- The load-bearing floor of a robot's chest. Datum: on its underside, amid the four waist screws and straight below the shoulder axes; x left, y rear, z up.
- Waist bracket below: four M3 at (±12, ±6.5).
- Shoulder servos: axes along x at y 0, z 18.5; outer case faces at x ±54. M2 threads at y -8, z 8.5 and 28.5, and at y 27.5, z 5.5 and 31.5. The 18 mm horns face outward and the cases need air.
- Battery bay: y 31.5 to 68, screws at (±49, 46).
- Removable box: sides outside x ±56, front panels from y -31 to -36, door from y 68 to 71, with their lower edges at z 2 to 2.4. Side screws at y -27.5 and 55, z 12.
- Cables: two 7 mm springs at (±5, -20), with M2 brackets at (±15, -20); a grommet for a 9 mm hole at (-12, 22). The cables' plugs pass the floor too: up to 15.2 x 7.6 mm at the springs, and 8 x 4 mm at the 9 mm hole before its grommet goes in.
- Either arm can apply 4.0 N m.
- One a year.

Two upright servo faces and a floor make a channel, so I fold one from 2 mm 5052 sheet. It has no joints of its own to work loose.

The worst load is an arm levering its flange sideways. The tall part of the flange is 71 mm long, of which the horn's hole leaves 51.8 mm. If that takes all of the 4.0 N m, it sees 4,000 / (51.8 x 2² / 6) = 116 MPa, 60% of yield in the H32 temper (193 MPa). The flanges are 43 mm high beside the servos and 20 mm behind them.

A 19.2 mm hole in each flange lets the horn turn. The floor runs on past the flanges to y -36 and 71, as tongues under the front panels and the door. Two 18 x 30 mm windows let air reach the servos, and one 21 x 8.5 mm slot passes both springs.

The box screws and the spring brackets use M2 threads in the sheet itself. The bay's holes are 2.8 mm, loose enough for a printed piece. They end 1.6 mm from the bend, and the servo holes at z 5.5 only 0.3 mm from it. Folding would pull them out of shape, so I drill the bay's holes and all the servo holes after it, from outside. Each servo's four are drilled in one setting, to match the threads in its case.

The part in CadQuery (millimetres):

```python
"""Chest tray."""

import cadquery as cq

NOSE_HOLE = (10, 8)
TAIL_HOLE = (13, -27.5)
HORN_ROOM = 19.2
SHEET = 2
PANEL = 3
M2 = 2
M2_CLEAR = 2.4
M3_CLEAR = 3.4
COARSE_CLEAR = 2.8  # where a printed or bonded piece meets a folded one
CLIP_T = 1
SPRING_CLIP_REACH = 10
GROMMET_HOLE = 9
SPRING_D = 7
SPRING_X = 5
SPRING_Y = -20
BRACKET_SCREW = 6.5
WAIST_BOLTS = [(x, y) for x in (-12, 12) for y in (-6.5, 6.5)]
CHEST_HALF = 58
CHEST_FRONT = -34
CHEST_BACK = 71
TRAY_HALF = CHEST_HALF - SHEET
TRAY_FLANGE_H, TRAY_FLANGE_LOW = 43, 20
SHOULDER_Z = 18.5
SHOULDER_HOLES = [(-y, SHOULDER_Z + k * x) for k in (-1, 1) for x, y in (NOSE_HOLE, TAIL_HOLE)]
HOOD_SCREWS = [(-27.5, 12), (55, 12)]
WAIST_CABLE_HOLE, SPRING_SLOT = (-12, 22), (21, 8.5)  # plugs pass both
BAY_SCREW = (49, 46)


def both(points):
    return [(k * x, y) for x, y in points for k in (-1, 1)]


def channel_section(plane, x0, x1, height, t):
    """Sheet folded to a U with an inside radius of one thickness."""
    return (
        plane.moveTo(x0, height)
        .lineTo(x0, 2 * t)
        .tangentArcPoint((x0 + 2 * t, 0), relative=False)
        .lineTo(x1 - 2 * t, 0)
        .tangentArcPoint((x1, 2 * t), relative=False)
        .lineTo(x1, height)
        .lineTo(x1 - t, height)
        .lineTo(x1 - t, 2 * t)
        .tangentArcPoint((x1 - 2 * t, t), relative=False)
        .lineTo(x0 + 2 * t, t)
        .tangentArcPoint((x0 + t, 2 * t), relative=False)
        .lineTo(x0 + t, height)
        .close()
    )


BRACKET_Y = SPRING_Y + SPRING_D / 2 + CLIP_T  # the face that takes the clip
TRAY_BRACKET_X = SPRING_X + SPRING_CLIP_REACH
BRACKET_SCREW_Y = BRACKET_Y + SHEET - BRACKET_SCREW
INNER_FRONT, INNER_BACK = CHEST_FRONT + PANEL, CHEST_BACK - PANEL
TRAY_TAPS = both([(TRAY_BRACKET_X, BRACKET_SCREW_Y)])

flat = TRAY_HALF - 2 * SHEET

# side view of the flanges: (y, z, radius)
corners = [
    (INNER_FRONT, 0, 0),
    (INNER_BACK, 0, 0),
    (INNER_BACK, TRAY_FLANGE_LOW, 3),
    (40, TRAY_FLANGE_LOW, 5),
    (31, TRAY_FLANGE_H, 4),
    (INNER_FRONT, TRAY_FLANGE_H, 4),
]
side = (
    cq.Workplane("YZ", origin=(-TRAY_HALF, 0, 0))
    .polyline([(y, z) for y, z, _ in corners])
    .close()
    .extrude(2 * TRAY_HALF)
)
for y, z, radius in corners:
    if radius:
        side = side.edges(cq.selectors.NearestToPointSelector((0, y, z))).fillet(radius)

tray = (
    channel_section(cq.Workplane("XZ", origin=(0, INNER_BACK, 0)), -TRAY_HALF, TRAY_HALF, TRAY_FLANGE_H, SHEET)
    .extrude(INNER_BACK - INNER_FRONT)
    .intersect(side)
)

tray = (
    tray.copyWorkplane(cq.Workplane("YZ", origin=(TRAY_HALF, 0, 0)))
    .pushPoints([(0, SHOULDER_Z)])
    .hole(HORN_ROOM)
    .pushPoints(SHOULDER_HOLES)
    .hole(M2_CLEAR)  # drilled after folding: the lowest end 0.3 from the bend
    .pushPoints(HOOD_SCREWS)
    .hole(M2)
)

floor_front = CHEST_FRONT - SHEET
floor = (
    cq.Workplane("XY", origin=(0, (floor_front + CHEST_BACK) / 2, 0))
    .box(2 * (flat - 1), CHEST_BACK - floor_front, SHEET, centered=(True, True, False))
    .edges("|Z")
    .fillet(1)
)
tray = tray.union(floor)

tray = (
    tray.copyWorkplane(cq.Workplane("XY", origin=(0, 0, SHEET)))
    .pushPoints(WAIST_BOLTS)
    .hole(M3_CLEAR)
    .pushPoints(both([BAY_SCREW]))  # drilled after folding too
    .hole(COARSE_CLEAR)
    .pushPoints(TRAY_TAPS)
    .hole(M2)
    .pushPoints([WAIST_CABLE_HOLE])
    .hole(GROMMET_HOLE)
)

spring_slot = (
    cq.Workplane("XY", origin=(0, SPRING_Y, 0))
    .box(*SPRING_SLOT, SHEET, centered=(True, True, False))
    .edges("|Z")
    .fillet(2)
)
tray = tray.cut(spring_slot)

for x, y in both([(35, 10)]):
    # air for the shoulder servos
    vent = (
        cq.Workplane("XY", origin=(x, y, 0))
        .box(18, 30, SHEET, centered=(True, True, False))
        .edges("|Z")
        .fillet(4)
    )
    tray = tray.cut(vent)

result = tray
```
